The legs of an unmanned jet fold on fixed steel pins, 34.96 mm in diameter, and need a bearing between pin and leg. The leg's tube is 66 mm outside. Its seat is 44 mm in diameter and 44 mm deep from the tube's end face. Between that face and the wall that holds the pin there are 3.2 mm. The pin reaches at least 36 mm past the wall, and the last 1.5 mm of it is chamfered. In a hard landing, with the leg locked, the bearing carries 82 kN across the pin and 8 kN along it. The leg swings by up to 94° in about 8 s, once up and once down a flight, in wet and cold. Twelve are needed a year.

Slow, rare swings under a heavy standing load suit a plain bronze bush. Rolling bearings would be marked by the landings. Phosphor bronze also resists the wet. It needs grease on a steel pin, though. A plain bore would have no way in for it, and each year the pin would have to be drawn, with the leg propped. So a groove 4 mm wide and 1 mm deep runs round the middle of the bore, and is fed through the pin.

For that I ask the pin's designer for an M6 grease nipple in the pin's outer end. From there a 3 mm hole runs along inside the hollow pin's 7.5 mm wall, to 3 mm outlets on the pin's side, 17 and 25 mm from its tip. One of them meets the groove whether the pin reaches 36 or 44 mm past its wall. Coat pin and bore at fitting, and pump in fresh grease at each yearly inspection until it shows at the flange. Do this with the aircraft on jacks: the leg then hangs on its pins, and the play opens below them, where landings press. The pin as it stands has neither nipple nor holes. Until it has them, draw it at each yearly inspection, with the aircraft on jacks and the leg propped, and coat pin and bore afresh.

The body is 36 mm long. The shortest pin enters it by 36 − 3.2 = 32.8 mm, and without the pin's chamfer and the groove 31.3 − 4 = 27.3 mm of that carry. 82 kN on 35 × 27.3 mm² is 86 MPa, which the bronze bears at rest; the leg moves only when the wheel is off the ground.

A flange 3 mm thick fills the gap to the wall and leaves 0.2 mm of play. At 64 mm across it stays just inside the tube's edge, and takes the 8 kN along the pin at about 4 MPa.

The outside is turned to 44.09 mm for a press fit in the seat. Pressing closes the bore by about as much, so I bore it to 35.18 mm and expect 35.09, which leaves the pin 0.13 mm of play. Chamfers at both ends of the bore and on the leading edge ease the fitting.

CAD program (CadQuery, mm):

```python
"""Trunnion bush. Its bore closes by the interference when it is pressed in."""

import cadquery as cq
from cadquery.selectors import RadiusNthSelector

TUBE_D = 66
BUSH_D = 44
BUSH_LONG = 36
BUSH_FLANGE = 3
PIN_D = 35
PRESS = 0.09
GROOVE_FROM, GROOVE_TO, GROOVE_DEEP = 14, 18, 1  # round the bore; it takes grease from the pin

bore_d = PIN_D + 2 * PRESS

groove = (
    cq.Workplane("XY", origin=(0, 0, GROOVE_FROM))
    .circle(bore_d / 2 + GROOVE_DEEP)
    .extrude(GROOVE_TO - GROOVE_FROM)
)

result = (
    cq.Workplane("XY", origin=(0, 0, -BUSH_FLANGE))
    .circle(TUBE_D / 2 - 1)
    .extrude(BUSH_FLANGE)
    .faces(">Z")
    .workplane()
    .circle((BUSH_D + PRESS) / 2)
    .extrude(BUSH_LONG)
    .faces(">Z")
    .workplane()
    .hole(bore_d)
    .faces("<Z").edges(RadiusNthSelector(0)).chamfer(1)
    .faces("<Z").edges(RadiusNthSelector(-1)).chamfer(0.5)
    .faces(">Z").edges(RadiusNthSelector(-1)).chamfer(1)
    .faces(">Z").edges(RadiusNthSelector(0)).chamfer(0.5)
    .cut(groove)
)
```
